Behind the loader arm's column stands a wall that carries the arm's rise motor and the bridge over the column. Heights are from the base plate; x = 0 is the column's axis, y = 0 its middle.

- Base plate: M4 at y = ±30, 3 mm dowels at y = ±20. Bridge: underside at 127 mm, M4 at y = ±30.
- Sheet partition behind, from 45 mm up, where it turns to the rear over the wafer sensor: face at x = -76.8, M3 at y = ±25, height 112.
- Motor shelf in front: 72 mm wide, from 36 to 44 mm, M4 at y = ±30. The motor's axis is at x = -42, its rear face at x = -63.
- M3 points: rise sensor in front, y = ±9.5, height 89; wafer sensor behind, y = ±12.7, height 39; cable mounts in front, (30, 96) and (28, 65).

If the arm is blocked at its end, 159 mm ahead of the axis, the motor presses the shelf down with an estimated 110 N, and the bridge pulls forward with 110 x 201/127 = 174 N. 200 a year.

I make this a plain plate of 6061, 80 x 127 x 8 mm, milled from a block and faced to length. Everything it carries sits on flat faces or ends, so it needs no ribs or steps.

Its rear face lies on the sheet partition. With 8 mm of thickness the front face comes to x = -68.8, and nearly 6 mm remain to the motor. The thickness also leaves 2 mm of metal on each side of the M4 threads in the ends. The width of 80 mm backs the whole shelf.

Two dowel holes in the foot set its place on the base, and the M4 screws clamp it. The shelf's screws come from behind and are countersunk. The M3 holes are tapped right through, so one jig serves sensors and mounts on both faces.

A blocked arm bends the plate most at its foot, with (174 x 127 + 110 x 31)/845 = 30 MPa.

CAD program (OpenSCAD, mm):

```openscad
// Column upright. x = 0 is the middle of its thickness, 72.8 behind the column's axis; z = 0 is its foot on the base plate.
// The Z_ constants and the z of the (y, z) pairs count from the bench, 33 below the foot.

$fn = 96;
eps = 0.01;

// directions, as rotations of +z
UP = [0, 0, 0];
DOWN = [180, 0, 0];
FRONT = [0, 90, 0];
SIDES = [1, -1];
M3 = 3;
M4 = 4;
CLEAR_M4 = 4.5;  // clearance holes
BLIND_M4 = 11;  // depths of blind holes
SHALLOW = 7;
DOWEL_D = 3;
DOWEL_SLIP = DOWEL_D + 0.02;
Z_BASE = 25;
BASE_T = 8;
Z_FLOOR = Z_BASE + BASE_T;
PARTITION_SCREWS = [for (s = SIDES) [s * 25, 145]];  // y, z
SENSOR_HOLES = 19;
Z_SHELF = 69;
SHELF_T = 8;
PILLAR_T = 8;
PILLAR_HALF = 40;
PILLAR_SCREWS_Y = [30, -30];
PILLAR_DOWELS_Y = [20, -20];
Z_BRIDGE = 160;
Z_RISE_SENSOR = 122;
EYE_HOLES = 25.4;
Z_EYE = 72;
EYE_SCREWS = [for (s = SIDES) [s * EYE_HOLES / 2, Z_EYE]];  // y, z
SENSOR_SCREWS = [for (s = SIDES) [s * SENSOR_HOLES / 2, Z_RISE_SENSOR]];  // y, z
PILLAR_TIES = [[30, 129], [28, 98]];

tall = Z_BRIDGE - Z_FLOOR;

module drill(points, way, d, depth) {
    for (p = points)
        translate(p) rotate(way) translate([0, 0, -eps])
            cylinder(d = d, h = depth + eps);
}

// Holes for ISO 10642 screws.
module countersink(points, way, size, clear, depth) {
    drill(points, way, clear, depth);
    for (p = points)
        translate(p) rotate(way) translate([0, 0, -eps])
            cylinder(r1 = 1.12 * size + eps, r2 = size / 2, h = 0.62 * size + eps);
}

module upright() {
    difference() {
        translate([-PILLAR_T / 2, -PILLAR_HALF, 0])
            cube([PILLAR_T, 2 * PILLAR_HALF, tall]);
        drill([for (y = PILLAR_SCREWS_Y) [0, y, 0]], UP, M4, BLIND_M4);
        drill([for (y = PILLAR_DOWELS_Y) [0, y, 0]], UP, DOWEL_SLIP, SHALLOW);
        drill([for (y = PILLAR_SCREWS_Y) [0, y, tall]], DOWN, M4, BLIND_M4);
        drill([for (p = concat(PARTITION_SCREWS, PILLAR_TIES, EYE_SCREWS, SENSOR_SCREWS))
                  [-PILLAR_T / 2, p[0], p[1] - Z_FLOOR]],
              FRONT, M3, PILLAR_T + eps);
        countersink([for (y = PILLAR_SCREWS_Y)
                        [-PILLAR_T / 2, y, Z_SHELF + SHELF_T / 2 - Z_FLOOR]],
                    FRONT, M4, CLEAR_M4, PILLAR_T + eps);
    }
}

upright();
```
